- Holds two curved rubber blades behind a scrubber's brushes and leads the water between them to a suction hose.
- Datum: floor, centreline, middle of the front blade's seat; rearward positive.
- Blades: 2.5 mm thick, 34.5 mm high, 460 mm span, ends forward. Seat radii are 560 mm at 0 and 400 mm at +38. M3 thumb screws sit 25 mm up, at 42, 120 and 195 mm each way along the arcs.
- Two arms, 26 mm wide, at 80 mm each side, undersides 38 mm up. M5 knobs at +58 must let the body pull off forward.
- Hose: 28 mm cuff, axis 53.5 mm up, reaching forward to +46.
- Wall rollers, 8.3 mm bore, 224 mm each side at −34, undersides 50 mm up.
- The deck is 82 mm up. The body swings up with its arms by 3°, about an axis at +155, 50 mm up, and so rises 8 mm at the datum. Two screw heads under the deck reach down to 77.5 mm, 17 mm each side at +19.
- About 30 N on the blades, 20 kPa suction, knocks, detergent.
- 4,000 yearly.

Knocks on a part 490 mm wide ask for stiffness and toughness, so I use glass-filled nylon, injection moulded with one slide for the hose spigot.

A 3 mm plate lies 35 mm above the floor. Two curved walls hang from it to 14 mm, and the blades sit on their outer faces, leaving 14 mm of rubber free to bend. Small blocks behind the walls make them just over 4 mm thick at twelve 4 mm holes, drilled right through, for brass inserts 4 mm long, since thumb screws used often would strip threads in plastic.

A dome over the middle gathers the water. Its top is 69 mm up, so at full rise it clears the deck by just over 5 mm and the screw heads by about 1.8 mm. A top 1.5 mm higher would clear the heads by only about 0.3 mm, and the tolerances of arms, stops and moulding can use that up. The spigot is 29.4 mm at its end, and the 28 mm cuff stretches over it.

Each arm lies between two ribs with about 0.6 mm of play on each side. The knob slots are open to the rear, so slackened knobs are enough to pull the body off. Posts with 8 mm journals carry the rollers.

CAD program (build123d, mm):

```python
"""Squeegee body. The origin lies on the floor, 136 mm ahead of the middle of the front blade's seat; y points to the rear, z up."""

import math
from collections import namedtuple
from functools import cache
from build123d import *

WALL = 3.0
THIN = 2.5
PILOT = {2.2: 1.7, 2.9: 2.3, 3.5: 2.8, 4.2: 3.3}  # thread-forming screws
PITCH = {3: 0.5, 4: 0.7, 5: 0.8, 6: 1.0, 8: 1.25, 10: 1.5, 12: 1.0}  # ISO 261; M12 is the fine thread
TUBE = (11.5, 14, 16.5)  # radii of the waste way: bore, spigot, hose
FRONT_ARC = (136, 560)
REAR_ARC = (174, 400)
BLADE_END = 230
SQUEEGEE_Z, SQUEEGEE_HALF, OUTLET_Z = 35, 245, 53.5
BLADE_SCREWS, BLADE_SCREW_Z = (-195, -120, -42, 42, 120, 195), 25  # along the arc
HANGER_X = 80
HANGER_HALF = 13
KNOB_Y = 194
ROLLER, ROLLER_Z = (224, 102), 50


def tan(degrees):
    return math.tan(math.radians(degrees))


def both(places):
    """Each place, and its mirror image across x = 0."""
    return [(side * x, *rest) for x, *rest in places for side in ((1, -1) if x else (1,))]


def oblong(x0, x1, y0, y1, radius):
    return [(x0, y0, radius), (x1, y0, radius), (x1, y1, radius), (x0, y1, radius)]


def corners(points, inset=0.0, least=0.0):
    """The corners of a counter-clockwise outline (x, y, radius) moved in by inset: start, middle, end, centre and turn of each."""
    found = []
    for before, (x, y, radius), after in zip(points[-1:] + points[:-1], points, points[1:] + points[:1]):
        a, b = Vector(x - before[0], y - before[1]).normalized(), Vector(after[0] - x, after[1] - y).normalized()
        turn = math.atan2(a.cross(b).Z, a.dot(b))
        way, left = math.copysign(1, turn), Vector(-a.Y, a.X)
        point = Vector(x, y) + (left + Vector(-b.Y, b.X)) * (inset / (1 + a.dot(b)))
        radius = max(radius - way * inset, least if way > 0 else 0, 0.5) if radius else 0
        start, end = (point + v * radius * math.tan(abs(turn) / 2) for v in (-a, b))
        centre = start + left * way * radius
        found.append((start, centre + (point - centre).normalized() * radius if radius else point, end, centre, turn))
    return found


def lines_of(found, place, closed=True):
    edges = []
    for k, (start, middle, end, *_) in enumerate(found):
        if (end - start).length > 1e-6:
            edges.append(Edge.make_three_point_arc(place(start), place(middle), place(end)))
        if closed or k + 1 < len(found):
            edges.append(Edge.make_line(place(end), place(found[(k + 1) % len(found)][0])))
    return edges


def outline(points, inset=0.0, z=0.0):
    return Wire(lines_of(corners(points, inset), lambda p: Vector(p.X, p.Y, z)))


def tier(plan, rows, wall=0.0):
    """A profile (z, inset, radius) run round a plan, from its open end to its closed one. With wall: the room inside."""
    up = math.copysign(1, rows[-1][0] - rows[0][0])
    lead = (rows[1][1] - rows[0][1]) / abs(rows[1][0] - rows[0][0]) * bool(wall)
    profile = [(lead - rows[0][1], up * rows[0][0] - bool(wall), 0), *((-inset, up * z, r) for z, inset, r in rows[1:])]
    ends = [(-1000, profile[-1][1], 0), (-1000, profile[0][1], 0)]
    turns = corners(profile + ends, wall)[:-2]
    if wall:
        way = (turns[1][0] - turns[0][2]).normalized()
        turns[0] = (turns[0][0] - way * ((turns[0][0].Y - profile[0][1]) / way.Y),) * 3
    plan, faces, rims = corners(plan, wall, -min(t[2].X for t in turns) - wall + 0.4), [], [[], []]
    for (start, middle, end, centre, turn), after in zip(plan, plan[1:] + plan[:1]):
        out = [(p - centre).normalized() * math.copysign(1, turn) for p in (start, middle, end)]
        on = [lambda p, at=at, way=way: at + way * (p.X + wall) + Vector(0, 0, up * p.Y) for at, way in zip((start, middle, end), out)]
        faces += [Face.revolve(e, abs(math.degrees(turn)), Axis(centre, (0, 0, turn))) for e in lines_of(turns, on[0], False)]
        faces += [Face.extrude(e, after[0] - end) for e in lines_of(turns, on[2], False)]
        for rim, p in zip(rims, (turns[0][0], turns[-1][2])):
            rim += [Edge.make_three_point_arc(*(f(p) for f in on)), Edge.make_line(on[2](p), on[2](p) + after[0] - end)]
    return Solid(Shell(faces + [Face(Wire(rim)) for rim in rims]))


def cup(plan, z0, z1, wall=0.0, edge=0.0, draft=1.0):
    """A plan drawn from z0 to z1 with draft and a rounded edge there. With wall: the room inside."""
    return tier(plan, [(z0, 0, 0), (z1, abs(z1 - z0) * tan(draft), edge)], wall)


def block(x0, x1, y0, y1, root, tip, draft=0.7):
    """A block of these sizes at z = tip, which grows by its draft toward z = root."""
    ends = [outline(oblong(min(x0, x1), max(x0, x1), min(y0, y1), max(y0, y1), 0), inset, z) for inset, z in ((-abs(tip - root) * tan(draft), root), (0, tip))]
    return ruled(ends)


def ruled(wires):
    return Solid.make_loft(wires, ruled=True)


def post(x, y, root, tip, d, draft=0.7):
    """A boss or core pin, d across at z = tip."""
    return Solid.make_cone(d / 2 + abs(tip - root) * tan(draft), d / 2, abs(tip - root), Plane((x, y, root), z_dir=(0, 0, tip - root)))


def rod(start, along, length, d):
    return Solid.make_cylinder(d / 2, length, Plane(start, z_dir=along))


def cut(*solids):
    add(list(solids), mode=Mode.SUBTRACT)


def keep(solid):
    add(solid, mode=Mode.INTERSECT)


UP = (0, 0, 1)
ASTERN = (0, 1, 0)
Bore = namedtuple("Bore", "at along d depth kind", defaults=["drill"])  # kind: drill, tap or ream; d is the finished size


def drill_size(bore):
    return round({"drill": bore.d, "tap": round(bore.d - PITCH.get(bore.d, 0) + 0.01, 1), "ream": round(bore.d - 0.2, 1)}[bore.kind], 2)


def finished_depth(bore):
    return bore.depth - {"drill": 0, "tap": 2 * PITCH.get(bore.d, 0), "ream": 0.5}[bore.kind]


def drill(bores):
    """Drilled, tapped and reamed holes, with the drill's point; reamed ones have a lead-in."""
    tools = []
    for bore in bores:
        r, core, deep, lead = bore.d / 2, drill_size(bore) / 2, finished_depth(bore), 0.5 * (bore.kind == "ream")
        points = [(0, 0), (r + lead, 0), (r, lead), (r, deep), (core, deep), (core, bore.depth), (0, bore.depth + core * tan(31))]
        tools.append(Plane(bore.at, z_dir=bore.along).location * turned(list(dict.fromkeys(points))))
    cut(*tools)


def turned(points):
    """An outline (radius, z) turned about z."""
    return Solid.revolve(Face(Wire.make_polygon([(r, 0, z) for r, z in points])), 360, Axis.Z)


def pilots(places, mouth, floor, screw):
    return [post(x, y, mouth, floor, PILOT[screw] - abs(floor - mouth) * tan(0.55), 0.55) for x, y in places]


def on_arc(arc, along, out=0.0):
    """A place on an arc, with z pointing away from its centre and y up."""
    return Pos(0, arc[0] - arc[1], 0) * Rot(0, 0, -math.degrees(along / arc[1])) * Plane((0, arc[1] + out, 0), x_dir=(-1, 0, 0), z_dir=ASTERN).location


BLADE_SEATS = [on_arc(FRONT_ARC, s) * Pos(0, BLADE_SCREW_Z, 0) * Rot(0, 180, 0) for s in BLADE_SCREWS] + [on_arc(REAR_ARC, s) * Pos(0, BLADE_SCREW_Z, 0) for s in BLADE_SCREWS]
SQUEEGEE_BORES = [Bore(tuple(seat.position), tuple(-Plane(seat).z_dir), 4, 6.5) for seat in BLADE_SEATS]  # for M3 heat-set inserts
DOME = (-19, 19, 137, 176, 6)
DOME_Z = OUTLET_Z + 15.5  # at full rise it clears the screw heads under the deck by about 1.8
SPIGOT_END = 196


def arc_wall(arc, points):
    """An outline (outward from the arc, z) swept along it."""
    return Pos(0, arc[0] - arc[1], 0) * Rot(0, 0, 50) * Solid.revolve(Face(Wire.make_polygon([(arc[1] + r, 0, z) for r, z in points])), 80, Axis.Z)


def dome_form(wall=0.0):
    return cup(oblong(*DOME), SQUEEGEE_Z + 1 - 2 * bool(wall), DOME_Z, wall, 5)


def outlet_bore():
    return Solid.make_cone(TUBE[0] - 0.35, TUBE[0], SPIGOT_END + 1 - 166, Plane((0, 166, OUTLET_Z), z_dir=ASTERN))


@cache
def make_squeegee_body(machined=True):
    low, top = SQUEEGEE_Z, SQUEEGEE_Z + WALL
    with BuildPart() as body:
        add([arc_wall(FRONT_ARC, [(0.2, 14), (2.8, 14), (3, low + 1), (0, low + 1)]), arc_wall(REAR_ARC, [(-2.8, 14), (-0.2, 14), (0, low + 1), (-3, low + 1)])])
        with BuildSketch(Plane.XY.offset(low)):
            with Locations((0, REAR_ARC[0] - REAR_ARC[1])):
                Circle(REAR_ARC[1] + 4)
            with Locations((0, FRONT_ARC[0] - FRONT_ARC[1])):
                Circle(FRONT_ARC[1] - 4, mode=Mode.SUBTRACT)
        extrude(amount=WALL)
        keep(block(-BLADE_END - 4, BLADE_END + 4, 0, 200, top + 1, 10))
        add([Pos(seat.position.X, seat.position.Y, 0) * Rot(0, 0, math.degrees(math.atan2(-Plane(seat).z_dir.Y, -Plane(seat).z_dir.X))) * block(1, 4.2, -4.5, 4.5, low + 1, 20, 0.55) for seat in BLADE_SEATS])
        for side in (1, -1):
            tip = oblong(side * 229 - 16, side * 229 + 16, 74, 111, 5)
            add([cup(tip, low, 48).cut(cup(tip, 48, top - THIN, THIN)), block(side * (SQUEEGEE_HALF - 3.2), side * (SQUEEGEE_HALF - 0.6), 79, 106, low + 1, 22),
                 block(side * (BLADE_END + 2.6), side * (BLADE_END + 5), 80, 104, low + 1, 6)])
            # An ear for each arm. Its slot is open to the rear: with the knobs slackened the squeegee pulls off
            x, half = side * HANGER_X, HANGER_HALF + 1.7
            add([cup(oblong(x - half - 2.5, x + half + 2.5, 158, KNOB_Y + 11, 5), low, top), *(block(x + dx - 1, x + dx + 1, 140, KNOB_Y + 4, low + 1, 47) for dx in (half, -half))])
            cut(Solid.extrude(Face(outline(oblong(x - 3.2, x + 3.2, KNOB_Y - 2.7, KNOB_Y + 20, 3), 0, low - 1)), (0, 0, WALL + 2)))
        for x, y in both([ROLLER]):
            add([post(x, y, low + 1, ROLLER_Z, 11), rod((x, y, ROLLER_Z), UP, 8.5, 8)])
        add([dome_form(), Solid.make_cone(TUBE[1] + 0.95, TUBE[1] + 0.7, SPIGOT_END - DOME[3] + 4, Plane((0, DOME[3] - 4, OUTLET_Z), z_dir=ASTERN))])  # the hose's cuff is stretched over it
        cut(dome_form(WALL) & cup(oblong(-30, 30, FRONT_ARC[0] + 3.2, REAR_ARC[0] - 3.4, 3), low - 1, 80),
            outlet_bore(), *pilots(both([ROLLER]), ROLLER_Z + 9, top, 3.5))
        if machined:
            drill(SQUEEGEE_BORES)
    return body.part


result = make_squeegee_body()
```
